- Job: carry a centrifuge's upright motor on three rubber mounts, and keep it captive if the rotor is badly loaded.
- Datum: motor axis; z 0 is the top of the mounts; mm.
- Mounts: M4 studs pointing up, at radius 42, at 0, 120 and 240 degrees.
- Motor: 57 across, stands on top, four M4 threads 7 deep at (±14,±14).
- Fixed posts, 7.1 across, rise at (0,±50). Each ends in a 15 mm washer with its underside at z 5.
- Sideways sway and lift must each be stopped within 3 mm.
- Load: 36 N rotating at up to 75 Hz, acting 85 above the mounts.
- The motor needs a protective earth lead here.
- Dry, inside the housing. 4,000 needed yearly.

Three mounts suggest a triangle, so I cut a flat one, 60 to its corners before rounding, from 3 mm galvanised steel. It needs no bends, and a laser does the whole outline.

The load's moment is 36 x 85 = 3,060 N mm. Over the 63 mm between one mount and the other two, that is 49 N at the mount. At the line of motor screws, 28 inward, it bends a section at least 44 wide net of holes: 49 x 28 / (44 x 3² / 6) = 21 MPa, which is low for this steel.

A 22 mm wide bar across the triangle reaches both posts. Its 12 mm holes leave 2.45 all round them, and the 3 mm thickness leaves 2 under the washers, so both stops act within the limit. Another arm carries the earth stud, in a 4 mm hole drilled to size at (18,35), outside the motor. Mount and motor holes are 4.5.

CAD program (build123d, mm):

```python
"""Motor plate."""

from build123d import *

MOUNTS = [tuple(Vector(42, 0).rotate(Axis.Z, a))[:2] for a in (0, 120, 240)]
PLATE_T = 3
MOTOR_HOLES, MOTOR_EARTH = [(x, y) for x in (-14, 14) for y in (-14, 14)], (18, 35)
SNUBBERS = [(0, -50), (0, 50)]
SNUBBER_HOLE = 12

with BuildPart() as plate:
    with BuildSketch() as outline:
        RegularPolygon(60, 3)
        fillet(outline.vertices(), 9)
        SlotCenterPoint((0, 0), MOTOR_EARTH, 16)
        SlotCenterPoint((0, 0), SNUBBERS[0], SNUBBER_HOLE + 10)
        with Locations(SNUBBERS):
            Circle(SNUBBER_HOLE / 2, mode=Mode.SUBTRACT)
        with Locations(MOUNTS + MOTOR_HOLES):
            Circle(2.25, mode=Mode.SUBTRACT)
        with Locations(MOTOR_EARTH):
            Circle(2, mode=Mode.SUBTRACT)
    extrude(amount=PLATE_T)

result = plate.part
```
